- A removable plate that carries a survey camera in a drone's belly.
- Datum: the plate's centre, x across, y along.
- Camera below it: 2 kg, held by one 1/4-20 screw in the middle or by four M3 screws on a 50 mm square.
- Hangs on four silicone grommets at x ±55, y ±46 mm. Their groove is 8 mm in diameter and 3 mm wide, their lips 12 mm across.
- Must pass straight through a belly opening of 127 × 134 mm with the grommets fitted.
- Load: 80 N, the camera at 4 g.
- −10 to 45 °C, some damp when the hatch is open.
- As light as practical. 200 a year.

The grommets' groove sets the thickness at 3 mm, so the question is which sheet is light and stiff enough. I take varnished birch plywood of five equal plies, laser-cut with the face grain along x.

The worst case is a camera on the single middle screw. Half of 80 N on a 55 mm lever gives 2,200 N mm. Across the middle, after the screw hole and two windows, 73.4 mm of width remains, with a section modulus of 110 mm³. That is 20 MPa, which good birch plywood bears easily along its face grain.

Across the face grain, 40 N on a 46 mm lever gives 1,840 N mm over 69.4 mm of width, and only the plies that run that way count. In common three-ply that is the 1 mm core alone, at about 160 MPa, and it would break. With five plies of 0.6 mm it is about 51 MPa, roughly half of what birch bears along its grain. So three-ply must not be used here.

The outline is 124 × 108 mm. It covers the grommets' lips and leaves 1.5 mm on each side in the belly opening. The corners are rounded by 8 mm, with 3 mm of wood left round the 8 mm grommet holes.

The middle hole is 6.6 mm and the four for M3 are 3.4 mm. Four windows between these load paths save weight.

CAD program (CadQuery, mm):

```python
"""Payload plate. At the bench it takes a 1/4-20 camera screw, or four M3 on a 50 mm square."""

import cadquery as cq

PLY = 3
PAYLOAD_PLATE = (124, 108)
DAMPER_PITCH = (110, 92)
DAMPER = (12, 8, 5)


def windows(middles, width, length, radius):
    """Rounded windows, as solids to cut from the plate."""
    return cq.Workplane("XY").pushPoints(middles).box(width, length, PLY).edges("|Z").fillet(radius)


result = (
    cq.Workplane("XY")
    .box(*PAYLOAD_PLATE, PLY)
    .edges("|Z")
    .fillet(8)
    .faces(">Z")
    .workplane()
    .hole(6.6)
    .rarray(50, 50, 2, 2)
    .hole(3.4)
    .rarray(*DAMPER_PITCH, 2, 2)
    .hole(DAMPER[1])
    .cut(windows([(way * 42, 0) for way in (1, -1)], 24, 36, 6))
    .cut(windows([(0, way * 39) for way in (1, -1)], 34, 14, 6))
)
```
